Design one side's landing leg for a 106 kg spraying drone. Heights are from the ground.

The leg lies in a plane that meets the ground 226 mm from the aircraft's middle and leans inward by 4 degrees as it rises. Two sockets for 28 mm tube hold its upper ends, at 415.5 mm in front and 526 mm behind, 740 mm apart. Both point down and 7 degrees forward. Each grips 48 mm, with an M5 cross screw 36 mm from the tube's end.

Clamps for two cross tubes sit on the leg at 262 mm in front and 239 mm behind, each with an M4 pin through it, which lies in the leg's plane. A floodlight bolts through the front part at 166 mm, M5. Its bolt and the socket screws run square to the leg's plane.

A 3 g landing puts 1,560 N on the leg, on stubble, stones or mud. Fertiliser and wash water reach it. We build 2,000 a year.

A single tube can be both struts and the skid, with no joint near the ground. I take 28 x 2 mm 6061, bent in one plane at a 65 mm radius. It is bent in the softer T4 temper and aged to T6 afterwards, since hardened tube could crack at so tight a bend.

The middle of the skid is raised by 93 mm, so the leg stands on two short feet about 820 mm apart and a stone between them does not rock it. Each foot takes 780 N. The furthest bend is at most 112 mm from that force, which makes 87 N m, and 88 MPa on 992 mm³, against a yield of about 240.

Five 5.3 mm cross holes, drilled in a jig after bending, take the two socket screws, the two clamp pins and the floodlight's bolt. The M4 pins are loose in theirs, as the clamps grip the tube. Anodising protects the surface, but hardly reaches the inside, and what seeps in at the holes runs down into the feet and would stay there. So each foot has a 5 mm drain through its underside, in the middle of its flat, drilled before anodising. Even the full 87 N m would put only about 105 MPa on the section that it leaves. Mud can plug a drain, so both are poked clear when the drone is washed.

CAD program (OpenSCAD, mm):

```openscad
// Leg, drawn flat: x runs toward the aircraft's rear, y from the ground up the leaning leg, z across it. An upright height is y times the cosine of 4 degrees.

$fn = 96;
eps = 0.5;
bend_step = 2.5;  // degrees between the rings of a bend

LEAN = 7;
AIRFRAME_Z = 520;
FRONT_PIVOT = [237, -413, -108];
REAR_PIVOT = [220, 308, 92];
BEAM_H = 84;
LEG_D = 28;
LEG_WALL = 2;
LEG_R = 65;
LEG_SPLAY = 4;
// from the underside of the frame's beam, on which the socket sits, down to the first corner, the tube's end and its cross screw
LEG_DROP = 78;
LEG_IN = 6;
LEG_PIN = 42;
LEG_CORNERS = [[-572, 14], [-405, 14], [-295, 107], [205, 107], [323, 14], [486, 14]];
BAR_Z = [262, 239];
LAMP_Z = 166;
// through the underside of each foot, in the middle of its flat
DRAIN_D = 5;
DRAIN_AT = [-452, 367];
SCREW_D = 5.3;

FLANGE = BEAM_H / 2;
SOCKET_TILT = atan(tan(LEG_SPLAY) * cos(LEAN));

function unit(v) = v / norm(v);
function heading(v) = atan2(v.y, v.x);
function normal(angle) = [-sin(angle), cos(angle)];

// A point below a pivot, square to the leaning airframe, in the leg's plane.
function below(pivot, drop) =
    let (y = pivot.y, z = pivot.z - FLANGE - drop)
    [y * cos(LEAN) + z * sin(LEAN),
     (AIRFRAME_Z - y * sin(LEAN) + z * cos(LEAN)) / cos(LEG_SPLAY)];

// Corners of a leg's centre line in its plane, from the front socket to the rear one.
leg_line = concat(
    [below(FRONT_PIVOT, LEG_IN), below(FRONT_PIVOT, LEG_DROP)],
    LEG_CORNERS,
    [below(REAR_PIVOT, LEG_DROP), below(REAR_PIVOT, LEG_IN)]
);
last = len(leg_line) - 1;

// Points and headings along the arc that rounds corner p between a and b.
function bend(a, p, b, radius) =
    let (
        way = unit(p - a),
        next = unit(b - p),
        start = heading(way),
        turn = atan2(way.x * next.y - way.y * next.x, way * next),
        side = sign(turn) * radius,
        centre = p - way * radius * tan(abs(turn) / 2) + side * normal(start),
        steps = ceil(abs(turn) / bend_step)
    )
    [for (k = [0:steps])
        let (angle = start + turn * k / steps)
        [centre - side * normal(angle), angle]];

// A round bar along a path with rounded corners, its ends lengthened by over.
module bar(path, radius, d, over = 0) {
    n = len(path) - 1;
    first_way = unit(path[1] - path[0]);
    last_way = unit(path[n] - path[n - 1]);
    stations = concat(
        [[path[0] - over * first_way, heading(first_way)]],
        [for (i = [1:n - 1]) each bend(path[i - 1], path[i], path[i + 1], radius)],
        [[path[n] + over * last_way, heading(last_way)]]
    );
    rings = len(stations);
    sides = $fn;
    points = [for (s = stations, j = [0:sides - 1])
        let (
            q = 360 * j / sides,
            p = s[0] + d / 2 * cos(q) * normal(s[1])
        )
        [p.x, p.y, d / 2 * sin(q)]];
    skin = [for (i = [0:rings - 2], j = [0:sides - 1])
        let (k = (j + 1) % sides)
        [i * sides + j, (i + 1) * sides + j, (i + 1) * sides + k, i * sides + k]];
    polyhedron(points, concat(
        [[for (j = [0:sides - 1]) j]],
        skin,
        [[for (j = [sides - 1:-1:0]) (rings - 1) * sides + j]]
    ), convexity = 10);
}

module pipe(path, radius, d, wall) {
    difference() {
        bar(path, radius, d);
        bar(path, radius, d - 2 * wall, eps);
    }
}

// The top and the foot of a leg's slanted part.
function slant(front) = front
    ? [leg_line[1], leg_line[2]]
    : [leg_line[last - 1], leg_line[last - 2]];

// The point of a leg's slanted part at that height.
function on_leg(front, z) =
    let (s = slant(front), way = unit(s[0] - s[1]))
    s[1] + way * ((z / cos(LEG_SPLAY) - s[1].y) / way.y);

module cross_hole(at) {
    translate(at)
        cylinder(d = SCREW_D, h = LEG_D + 2 * eps, center = true);
}

module leg_holes() {
    for (front = [true, false]) {
        end = front ? leg_line[0] : leg_line[last];
        corner = front ? leg_line[1] : leg_line[last - 1];
        cross_hole(end + unit(corner - end) * (LEG_PIN - LEG_IN / cos(SOCKET_TILT)));

        s = slant(front);
        translate(on_leg(front, BAR_Z[front ? 0 : 1]))
            rotate(heading(s[0] - s[1]))
                rotate([90, 0, 0])
                    cylinder(d = SCREW_D, h = LEG_D + 2 * eps, center = true);
    }
    cross_hole(on_leg(true, LAMP_Z));
    for (x = DRAIN_AT)
        translate([x, -eps, 0])
            rotate([-90, 0, 0])
                cylinder(d = DRAIN_D, h = LEG_WALL + 2 * eps);
}

difference() {
    pipe(leg_line, LEG_R, LEG_D, LEG_WALL);
    leg_holes();
}
```
